We need 800 a year of the plate that ties a robot's side wall to its wheel wall, one on each side. It also holds a lifting point. Widths are from the robot's middle, heights from the floor.

The wheel wall is 25 mm thick with its outer face at 163 mm, and its top is 284 mm high. The side wall is 12 mm thick with its inner face at 294 mm. The side wall has a slot 26 mm wide and 61 mm high, and the wheel wall a notch 25 mm deep and 61 mm high, open at its front edge. Both are centred 190 mm up. The floor plate's top is at 68 mm.

The lifting point must lie 262 mm out and 298 mm up, so that the robot hangs level, and take a hook 28 mm thick. The robot weighs 460 kg; allow for all of it on one side. A blow on the scraper also sends 4.3 kN fore and aft through the side wall. Gas springs and their screws fill the space inside 221 mm above the wheel wall. Slurry reaches everything.

One flat piece can do both jobs. It is plasma-cut from 25 mm S235, then welded in, galvanised and painted with the chassis.

The body fills the 131 mm between the walls, from the floor plate up to 272 mm. If it took the whole 4.3 kN alone, it would see 4,300 x 131 = 563 N m on a section 204 mm high and 25 mm thick, or 27 MPa.

A tab 60 mm high enters the side wall's slot and the wheel wall's notch, and sets the plate's place before welding. It stops 3 mm short of their far faces, which leaves room for weld.

The outer end rises as an ear to 330 mm, with a 32 mm hole for the hook. There are 16 mm of steel beside and above the hole. With the whole robot on one ear, 4,500 N / (2 x 16 x 25 mm²) is under 6 MPa. The ear starts 230 mm out, clear of the gas springs.

The part in CadQuery (millimetres):

```python
"""Cheek. Leads the chassis' bending load from the side wall to the wheel wall; its ear is a lifting eye."""

import cadquery as cq

HEAVY = 25
PLATE = 12
FLOOR_TOP = 68
SIDE_OUT = 306
SIDE_X = SIDE_OUT - PLATE
WALL_X = 138
WALL_TOP = 284
WALL_OUT = WALL_X + HEAVY
TAB_W = 60
TAB_SHORT = 3
TAB_Z = 190
LIFT_EYE = (262, 298)
HOOK_D = 32

ear = SIDE_X - LIFT_EYE[0]
inner, top = LIFT_EYE[0] - ear, LIFT_EYE[1] + ear

result = (
    cq.Workplane("XY")
    .polyline([(WALL_OUT, FLOOR_TOP), (SIDE_X, FLOOR_TOP), (SIDE_X, top), (inner, top), (inner, WALL_TOP - 12),
               (WALL_OUT, WALL_TOP - 12)])
    .close()
    .extrude(HEAVY)
    .edges("|Z and >Y")
    .fillet(28)
    .edges("|Z")
    .edges(cq.selectors.NearestToPointSelector((inner, WALL_TOP - 12, HEAVY / 2)))
    .fillet(12)
    .moveTo((SIDE_OUT + WALL_X) / 2, TAB_Z)
    .rect(SIDE_OUT - WALL_X - 2 * TAB_SHORT, TAB_W)
    .extrude(HEAVY)
    .moveTo(*LIFT_EYE)
    .circle(HOOK_D / 2)
    .cutThruAll()
)
```
